Each arm of a spraying drone ends in a position lamp. This part shields its circuit board and lets the light out.

- The board, 47 mm high, 40 wide and 1.6 thick, lies flat on the arm's end face; the part sits on the board
- Two M3 screws, 19 mm above and below the centre, pass through part and board into the arm
- LEDs, plug and a looped lead lie within 20 × 30 mm (height × width, corners empty) round the centre and stand up to 15 mm off the board; the lead enters through the board within that field, 7 mm above the centre and 11 mm to one side
- Knocks during folding and transport
- Rain, spray chemicals, sun, steady vibration
- 1,600 a year, all alike

At 1,600 a year a small mould pays, and polycarbonate passes light and takes knocks. Sun yellows the plain grade and makes it brittle, so it must be a UV-stabilised one. Some spray solvents can crack it under stress, so that needs a soak test with the screws tightened.

The cover is a hollow dome on a flat flange, both 2 mm thick so that it fills and cools evenly. The flange matches the board's 47 × 40 mm outline, with 3.4 mm holes for the screws.

A bare flange on the board, or a bare board on the arm, would let rain and spray creep in to the LEDs. So both faces of the board get a 2 mm bead of neutral-cure silicone at assembly, laid round the dome's opening and inside the two screws. The flange has room for it: 3 mm beside the opening, and 5.3 mm between the opening and each screw hole. A dab more closes the board's hole round the lead, as water can also come through the arm. The silicone must be the alkoxy kind, as the oxime kind can crack polycarbonate under stress.

The dome is 28 × 38 mm at its foot and 23 high. Inside, that leaves 24 × 34 mm and 21 mm of height, room for the looped lead. Its sides lean 5°, so it leaves the mould easily, and its outer edge is rounded to 4 mm.

Three low ribs run from the flange toward the tip on its upper side, and three on its lower side, and stiffen them. They too taper toward the tip, so the mould needs no slides.

The part in CadQuery (millimetres):

```python
"""Lamp cover. z = 0 is the face on the board, z points out of the arm and x runs down, so the board's height lies along x and the dome's along z."""

import cadquery as cq

CLEAR = {3: 3.4, 4: 4.5, 5: 5.5, 6: 6.6}
LAMP_SCREW_Z = 19
LAMP_W, LAMP_H, LAMP_L, LAMP_WALL, LAMP_FLANGE = 38, 28, 23, 2, (40, 47)
LAMP_RIBS = (-9, 0, 9)


def lamp_plate():
    return (
        cq.Sketch()
        .rect(LAMP_FLANGE[1], LAMP_FLANGE[0])
        .vertices()
        .fillet(6)
        .reset()
        .push([(LAMP_SCREW_Z, 0), (-LAMP_SCREW_Z, 0)])
        .circle(CLEAR[3] / 2, mode="s")
        .reset()
    )


def lamp_body(skin):
    plan = (
        cq.Sketch()
        .rect(LAMP_H + 2 * skin, LAMP_W + 2 * skin)
        .vertices()
        .fillet(8 + skin)
        .reset()
    )
    return (
        cq.Workplane("XY")
        .placeSketch(plan)
        .extrude(LAMP_L + skin, taper=5)
        .faces(">Z")
        .edges()
        .fillet(4 + skin)
    )


ribs = (
    cq.Workplane("XY", origin=(0, 0, LAMP_WALL))
    .pushPoints([(0, y) for y in LAMP_RIBS])
    .rect(LAMP_H + 2, 2.2)
    .extrude(LAMP_L - 6, taper=1.5)
)

# the foot of the dome, inside the screw holes and the flange's rim
foot = cq.selectors.BoxSelector(
    (-LAMP_H / 2 - 0.5, -LAMP_W / 2 - 0.5, LAMP_WALL - 0.1),
    (LAMP_H / 2 + 0.5, LAMP_W / 2 + 0.5, LAMP_WALL + 0.1),
    boundingbox=True,
)

result = (
    cq.Workplane("XY")
    .placeSketch(lamp_plate())
    .extrude(LAMP_WALL)  # a bead of silicone seals it to the board
    .union(lamp_body(0))
    .edges(foot)
    .fillet(0.6)
    .union(ribs)
    .cut(lamp_body(-LAMP_WALL))
)
```
